Fitters teach a dispensing robot its positions with a small laser pointer. The pointer must ride on the left side of the moving tool frame and aim straight down.

- Pointer: 8 mm body, 43 mm long, below a 12 mm head that holds the lead. It weighs 15 g.
- Its axis is to be 21 mm out from the frame's side bar.
- Side bar: flat, 35 mm wide and 6 mm thick. It can be tapped M4 where needed.
- The pointer must hold its aim while the frame moves at up to 300 mm/s sideways and 200 mm/s vertically, yet turn or come out with one hex key.
- Its body must not be dented by a screw point.
- The clamping screw should be reached from the front.
- 25 a year, indoors.

Aim matters here, not strength, since the pointer weighs only 15 g. I grip it along 20 mm of its body in a reamed 8 mm bore. A 2 mm slit runs from the arm's free end to 3 mm past the bore. One M4 screw from the front closes the slit, so the body is squeezed all round and no screw point touches it.

The arm reaches 39 mm from the side bar, which leaves room for the clamping screw outside the bore. The pointer's head rests on top of the arm and sets its height.

A foot 5 mm thick, 22 mm wide and 88 mm high lies on the side bar. Its two M4 screws are 26 mm apart, above the arm, and clamp it to the bar. They don't set it square: their 4.5 mm holes let the bracket tilt by 0.5 / 26, or 1.1°, which shifts the spot by nearly 6 mm at 300 mm below. The bar's threads therefore lie 11 mm behind its front edge, and the fitter brings the front edges of foot and bar flush against a straightedge before tightening the screws. Radii of 4.5 mm join foot and arm.

It is milled from aluminium 6061-T6 plate, then drilled and reamed in a jig. The slit is cut last.

CAD program (build123d, mm):

```python
"""Pointer bracket. Its face on the left bar lies on x = 0."""

from build123d import *

UP = (0, 0, 1)
LEFT = (-1, 0, 0)
FRONT = (0, -1, 0)
CUT = Mode.SUBTRACT


def pair(half, middle=0):
    return (middle - half, middle + half)


def grid(xs, ys, zs):
    """All points whose coordinates are these numbers or lists of numbers."""
    xs, ys, zs = (v if isinstance(v, (tuple, list)) else (v,) for v in (xs, ys, zs))
    return [(x, y, z) for x in xs for y in ys for z in zs]


CLEARANCE = {3: 3.4, 4: 4.5, 5: 5.5, 6: 6.6}
LEAD_IN = 0.5  # chamfer at the mouth of every fit
SLIT = 2
POINTER_T, POINTER_W, POINTER_H, POINTER_ARM, POINTER_ARM_Z = 5, 22, 88, 39, (26, 46)
POINTER_X, POINTER_D, POINTER_CLAMP_X, POINTER_SCREW_Z = 21, 8, 32, (55, 81)


def facing(way, points):
    """Places at the points, each with its z pointing that way."""
    return [Location(Plane(p, z_dir=way)) for p in points]


def turned(profile):
    """A solid about z from its (radius, z) outline."""
    return Solid.revolve(Face(Wire.make_polygon([(r, 0, z) for r, z in profile])), 360, Axis.Z)


def rounded(xs, ys, radius=0):
    """A rectangle between two x and two y."""
    with BuildSketch() as shape:
        with Locations((sum(xs) / 2, sum(ys) / 2)):
            Rectangle(abs(xs[1] - xs[0]), abs(ys[1] - ys[0]))
        if radius:
            fillet(shape.vertices(), radius)
    return shape.sketch


def slab(xs, ys, zs, radius=0, mode=Mode.ADD):
    """Extrudes that rectangle between two z."""
    extrude(Plane.XY.offset(min(zs)) * rounded(xs, ys, radius), amount=abs(zs[1] - zs[0]), dir=UP, mode=mode)


def bosses(way, points, profile, mode=Mode.ADD):
    with Locations(*facing(way, points)):
        add(turned(profile), mode=mode)


def holes(way, points, *steps):
    """Sinks a hole of (diameter, depth) steps at each point of a face that looks that way."""
    outline = [(d / 2, -depth) for d, depth in steps]
    bosses(way, points, [(0, 0), *outline] + ([(0, outline[-1][1])] if outline[-1][0] else []), CUT)


def drilled(way, points, d, depth):
    holes(way, points, (d, 0), (d, depth))


def seated(way, points, d, depth, *beyond):
    """An H7 bore with its lead-in, and the steps that follow it."""
    holes(way, points, (d + 2 * LEAD_IN, 0), (d, LEAD_IN), (d, depth), *beyond)


POINTER_CLAMP_SCREW = [(-POINTER_CLAMP_X, -POINTER_W / 2, sum(POINTER_ARM_Z) / 2)]

with BuildPart() as bracket:
    with BuildSketch(Plane.XZ) as outline:
        add(rounded((-POINTER_T, 0), (0, POINTER_H)))
        add(rounded((-POINTER_ARM, 0), POINTER_ARM_Z))
        fillet([v for v in outline.vertices() if v.X == -POINTER_T and v.Y in POINTER_ARM_Z], 4.5)
    extrude(amount=POINTER_W / 2, both=True)
    seated(UP, [(-POINTER_X, 0, POINTER_ARM_Z[1])], POINTER_D, POINTER_ARM_Z[1] - POINTER_ARM_Z[0])
    slab((-POINTER_ARM, -POINTER_X + POINTER_D / 2 + 3), pair(SLIT / 2), POINTER_ARM_Z, mode=CUT)
    drilled(FRONT, POINTER_CLAMP_SCREW, 4, POINTER_W)
    drilled(FRONT, POINTER_CLAMP_SCREW, CLEARANCE[4], POINTER_W / 2)
    drilled(LEFT, grid(-POINTER_T, 0, POINTER_SCREW_Z), CLEARANCE[4], POINTER_T)

result = bracket.part
```
